On top of a robot's cross beam, leads and hoses up to 7 mm thick rise through a port and turn left and right into two energy chains. They need something to be tied to, and must be kept from spilling over the beam's edge.

Datum: centre of the port, on the beam's flat top.

- Port: 200 mm along the beam, 35 mm across, with a rubber edge 2.5 mm wide.
- The chains' fixed brackets begin 128 mm to one side and 120 mm to the other. They are 40 mm high.
- The beam's open edge runs 53 to 76 mm from the port's centre line.
- The beam's top is a 1.5 mm aluminium skin on a 3 mm steel frame, which can be tapped.
- Free height: 50 mm, as an arm's motor passes above.
- Load: the leads' own spring, and shaking as the beam moves.

Yearly need: 300.

The job is a low wall between port and edge, with places for cable ties. One piece of 2 mm 5052 sheet, laser-cut and folded once, does it without tooling and adds little mass to a moving beam.

The wall is 188 mm long and fits between the two chain brackets. It is 43 mm high, just over the brackets' 40 mm, so a lead that leaves a chain at any height is still held in. Its outer face stands 47.5 mm from the port's centre line, inside the beam's edge all along.

The foot, 21 mm wide, turns toward the port and stops 6.5 mm short of the rubber edge. Two M3 screws hold it to the beam. Three 6 mm holes, 30 mm up the wall, take the cable ties.

Two of these holes lie 88 and 4 mm from the port's centre, both toward the bracket at 128 mm. The leads that turn the other way rise about 60 mm to the other side, and with these two alone their nearest tie would be 64 mm away. The third hole is theirs: it lies 72 mm from the port's centre, 14 mm from the wall's end near the bracket at 120 mm.

The model, in build123d:

```python
"""Chain fence.

x runs along the beam toward the bracket at 120 mm, z up. The port's centre on the beam's top lies at (670, -174.5, 760).
"""

import math
from typing import NamedTuple
from build123d import *

X, Y, Z = Vector(1, 0, 0), Vector(0, 1, 0), Vector(0, 0, 1)
CUT = Mode.SUBTRACT
CLEARANCE = {3: 3.4, 4: 4.5, 5: 5.5, 6: 6.6, 8: 9, 10: 11}  # ISO 273 medium
COUNTERBORE = {3: 6.5, 4: 8, 5: 9.5, 6: 11, 8: 14, 10: 17.5}
CAP, BUTTON = "ISO4762", "ISO7380"


class Screws(NamedTuple):
    """A pattern of screws: where the heads bear, the way the shanks point, and the thickness that they pass freely."""
    d: int
    length: float
    way: Vector
    heads: list
    grip: float
    sunk: float = 0
    kind: str = CAP


KICK_Z = 540
KICK_H = 220
KICK_TOP = KICK_Z + KICK_H
SKIN_T = 1.5
FENCE_X, FENCE_Y, FENCE_H, FENCE_T = (568, 756), -222, 43, 2


def grid(xs, ys, zs):
    xs, ys, zs = (v if isinstance(v, (list, tuple)) else [v] for v in (xs, ys, zs))
    return [(x, y, z) for x in xs for y in ys for z in zs]


FENCE_SCREWS = Screws(3, 8, -Z, grid((588, 668), FENCE_Y + 13, KICK_TOP + FENCE_T), FENCE_T + SKIN_T, kind=BUTTON)


def rounds(starts, way, d, length, mode=Mode.ADD):
    """Cylinders that run from each start along way."""
    with Locations(*[Plane(start, z_dir=way) for start in starts]):
        Cylinder(d / 2, length, align=(Align.CENTER, Align.CENTER, Align.MIN), mode=mode)


def outline(points):
    """A sketch through corners (u, v), or (u, v, radius) where they are rounded."""
    corners = [Vector(*p[:2]) for p in points]
    ends = []
    for k, (p, at) in enumerate(zip(points, corners)):
        a, b = (corners[k - 1] - at).normalized(), (corners[(k + 1) % len(points)] - at).normalized()
        r, half = p[2] if len(p) > 2 else 0, math.radians(a.get_angle(b)) / 2
        ends.append((at + a * r / math.tan(half), at + (a + b).normalized() * (r / math.sin(half) - r), at + b * r / math.tan(half), r))
    edges = [Edge.make_three_point_arc(a, m, b) for a, m, b, r in ends if r]
    edges += [Edge.make_line(p[2], q[0]) for p, q in zip(ends, ends[1:] + ends[:1]) if (p[2] - q[0]).length > 1e-6]
    return Face(Wire(edges))


def prism(axis, sketches, start, end, mode=Mode.ADD, draft=0):
    """Extrudes sketches along an axis. Along X they are drawn in (y, z), along Y in (x, z), along Z in (x, y)."""
    plane = Plane.YZ.offset(start) if axis == X else Plane.XZ.offset(-start) if axis == Y else Plane.XY.offset(start)
    extrude([plane.from_local_coords(s) for s in (sketches if isinstance(sketches, list) else [sketches])], abs(end - start), dir=axis * math.copysign(1, end - start), taper=draft, mode=mode)


def folded(path, t, r):
    """The section of a sheet whose outside follows the path, which bends to the left; a corner may name its own inner radius."""
    corners = [Vector(*p[:2]) for p in path]
    left = [Z.cross((b - a).normalized()) for a, b in zip(corners, corners[1:])]
    near, far = [], []
    for k, (p, at) in enumerate(zip(path, corners)):
        a, b = left[max(k - 1, 0)], left[min(k, len(left) - 1)]
        radius, turn = p[2] if len(p) > 2 else r, a.cross(b).Z
        inside = at + (a + b) * t / (1 + a.dot(b))
        near.append((at.X, at.Y, radius + t if turn > 1e-9 else radius if turn < -1e-9 else 0))
        far.append((inside.X, inside.Y, radius if turn > 1e-9 else radius + t if turn < -1e-9 else 0))
    return outline(near + far[::-1])


def clear(*patterns):
    """Clearance holes, with their counterbores."""
    for s in patterns:
        rounds([Vector(h) - s.way * 0.1 for h in s.heads], s.way, CLEARANCE[s.d], s.grip + 0.2, CUT)
        if s.sunk:
            rounds(s.heads, -s.way, COUNTERBORE[s.d] + (s.kind == BUTTON), s.sunk, CUT)


with BuildPart() as fence:
    prism(X, folded([(FENCE_Y, KICK_TOP + FENCE_H), (FENCE_Y, KICK_TOP), (FENCE_Y + 21, KICK_TOP)], FENCE_T, FENCE_T), *FENCE_X)
    rounds(grid((FENCE_X[0] + 14, FENCE_X[0] + 98, FENCE_X[1] - 14), FENCE_Y, KICK_TOP + 30), Y, 6, FENCE_T, CUT)  # for cable ties, beside the leads to either chain
    clear(FENCE_SCREWS)

result = fence.part
```
